- One lies on each end of a motor's stator stack and keeps slot linings and coils off the sharp stamped edges. 4,000 a year.
- Datum: stack end face and shaft axis.
- Stack: 190 mm outside, 112 mm bore, 36 slots. Teeth are 5.2 mm wide with parallel sides; slots run from 57 to 84 mm radius with 1.5 mm corners, and open to the bore through a 2.4 mm mouth.
- Slot linings stand 3 mm out of the stack. Their outside is 0.05 mm inside the slot wall all round.
- Coils run straight for 6 mm beyond the stack before they bend.
- The housing is 186 mm across around one end. A 109.8 mm rotor passes through the bore.
- Hot spots reach about 130 °C; the insulation must be class F. Everything is varnished afterwards.

It is a flat shape with 36 slots, so a hardened punch and die, ground to match, cuts it in one stroke. A steel-rule die costs less but strays by 0.1 mm or more, and the slots have only 0.05 mm a side to lose before the lining touches steel. Plain polyester sheet is usually rated for 130 °C, which leaves no margin at the hot spots; faced with aramid paper, it is class F.

I make it 1 mm thick. That leaves 2 mm of slot lining standing above it, and it ends well before the coils bend. Its slots are 0.05 mm narrower than the steel's on each side, so the lining rests against paper and not against the stamped edge.

The outside is 184 mm, 1 mm clear of the housing all round. The bore is 113 mm, set back half a millimetre from the steel, so the rotor cannot catch the paper on its way in. The varnish bonds it to the stack, and it needs no other fixing.

The model, in CadQuery:

```python
"""End insulator. Its narrower slots keep liners and wedges off the sharp edges of the steel."""

import math
import cadquery as cq

STATOR_BORE = 112
SLOTS, TOOTH_W, SLOT_MOUTH, SLOT_TOP, SLOT_FLOOR, SLOT_ROUND = 36, 5.2, 2.4, 57, 84, 1.5
STACKING_PLAY = 0.05
INSULATOR_D, INSULATOR_BORE, INSULATOR_T = 184, 113, 1


def slot_half(radius):
    """Half the slot's width between teeth of even width."""
    half = math.pi / SLOTS
    return radius * math.tan(half) - TOOTH_W / 2 / math.cos(half)


def both_sides(half):
    return [(x, -y) for x, y in half] + half[::-1]


def slot_side(inset=0):
    top, floor = SLOT_TOP + inset, SLOT_FLOOR - inset
    return [(STATOR_BORE / 2 - 1, SLOT_MOUTH / 2), (top, SLOT_MOUTH / 2), (top, slot_half(top) - inset), (floor, slot_half(floor) - inset)]


def slotted_ring(outside, bore, thickness, inset=0):
    slot = (
        cq.Workplane("XY")
        .polyline(both_sides(slot_side(inset)))
        .close()
        .extrude(thickness)
        .edges("|Z")
        .edges(">X")
        .fillet(SLOT_ROUND - inset)
    )
    slots = (
        cq.Workplane("XY")
        .polarArray(0, 0, 360, SLOTS)
        .eachpoint(lambda loc: slot.val().moved(loc))
    )
    ring = cq.Workplane("XY").circle(outside / 2).circle(bore / 2).extrude(thickness)
    return ring.cut(slots)


result = slotted_ring(INSULATOR_D, INSULATOR_BORE, INSULATOR_T, STACKING_PLAY)
```
